A cheese slicer's wire is tightened by twisting its handle, and this screw links the two. Measured from the inner face of the arm's flat, which is 2.4 mm thick with a 7.2 x 4.8 mm hole, the wire ends in a 2.5 mm ball whose centre is 6.1 mm inward at working tension. The ball must be hooked in by hand from the side, and the 0.5 mm wire swings up to 15 degrees off the axis. Outward, the handle has an M6 x 1 thread that starts 7.9 mm from the same face and ends at 24.4 mm, behind a recess 7.5 mm across. The screw must not turn, and must still have 1.5 mm of travel left at the working tension of 70 N. Tension reaches about 90 N. It gets wet and touches food; 50,000 a year.

The load is small, so access for the ball and the guiding in the flat set the shape. The head is 7 mm across and 7 mm long. A window 4.6 x 3 mm opens on one side for the ball, and a 0.6 mm slit lets the wire in after it. The ball sinks nearly 0.4 mm into a 1.8 mm seat, so tension keeps it there. The seat flares to 2.6 mm, which lets the wire swing about 20 degrees.

Two flats, 4.5 mm apart, run from the head's shoulder to the tip. They have 0.3 mm of play in the hole, and the shoulder they leave clamps against the arm when the travel is used up.

The M6 thread starts 5.5 mm from the shoulder, so with the head home it still ends short of the recess's bottom. The 22 mm shank engages about 12.5 mm of thread at working tension. It is stainless 304, cold headed and thread rolled, with flats and window milled.

The part in FreeCAD (millimetres):

```python
"""Tension screw: origin on the head's shoulder, shank outward along +z.

At working tension the shoulder stands 1.5 mm inward of the flat's inner face.
"""

import FreeCAD as App
import Part
from FreeCAD import Vector

HEAD_D, HEAD_L, HEAD_R = 7, 7, 0.6
NECK_L, NECK_LEAD, FLATS = 3.5, 1, 4.5  # two flats run from the head to the tip
THREAD, PITCH, SCREW_L, SCREW_CHAMFER = 6, 1, 22, 0.6  # ISO 261 M6 x 1
THREAD_BLANK, THREAD_START = THREAD - 0.65 * PITCH, NECK_L + NECK_LEAD + PITCH  # the thread is rolled
WINDOW_W, WINDOW_H, FLOOR, SLIT_W = 4.6, 3, 1.5, 0.6  # the wire's ball goes in from one side
SEAT_D, MOUTH_D = 1.8, 2.6  # the ball's seat in the window's floor; it flares, so that the wire swings 20 degrees

r, blank, major, floor = HEAD_D / 2, THREAD_BLANK / 2, THREAD / 2, FLOOR - HEAD_L
profile = [
    (0, floor), (SEAT_D / 2, floor), (MOUTH_D / 2, -HEAD_L), (r, -HEAD_L), (r, NECK_L),
    (blank, NECK_L + NECK_LEAD), (blank, THREAD_START), (major, THREAD_START),
    (major, SCREW_L - SCREW_CHAMFER), (major - SCREW_CHAMFER, SCREW_L), (0, SCREW_L),
]
outline = Part.makePolygon([Vector(x, 0, z) for x, z in profile + profile[:1]])
screw = Part.Face(outline).revolve(Vector(0, 0, 0), Vector(0, 0, 1), 360)
end_edges = [e for e in screw.Edges if abs(e.CenterOfMass.z + HEAD_L) < 1e-6]
rim = max(end_edges, key=lambda e: e.Length)
screw = screw.makeFillet(HEAD_R, [rim])

between_flats = Part.makeBox(HEAD_D + 1, FLATS, SCREW_L, Vector(-(HEAD_D + 1) / 2, -FLATS / 2, 0))
screw = screw.cut(Part.makeCylinder(HEAD_D, SCREW_L).cut(between_flats))

# A blind window for the ball, and a slit that lets the wire into the seat
x, y = WINDOW_H / 2, (WINDOW_W - WINDOW_H) / 2
middle, top = floor + WINDOW_H / 2, floor + WINDOW_H
slot = Part.Wire([
    Part.LineSegment(Vector(x, -y, floor), Vector(x, y, floor)).toShape(),
    Part.Arc(Vector(x, y, floor), Vector(x, WINDOW_W / 2, middle), Vector(x, y, top)).toShape(),
    Part.LineSegment(Vector(x, y, top), Vector(x, -y, top)).toShape(),
    Part.Arc(Vector(x, -y, top), Vector(x, -WINDOW_W / 2, middle), Vector(x, -y, floor)).toShape(),
])
window = Part.Face(slot).extrude(Vector(-HEAD_D, 0, 0))
slit = Part.makeBox(HEAD_D + 1, SLIT_W, FLOOR, Vector(-(HEAD_D + 1) / 2, -SLIT_W / 2, -HEAD_L))

result = screw.cut(window).cut(slit).removeSplitter()
Part.show(result)
```
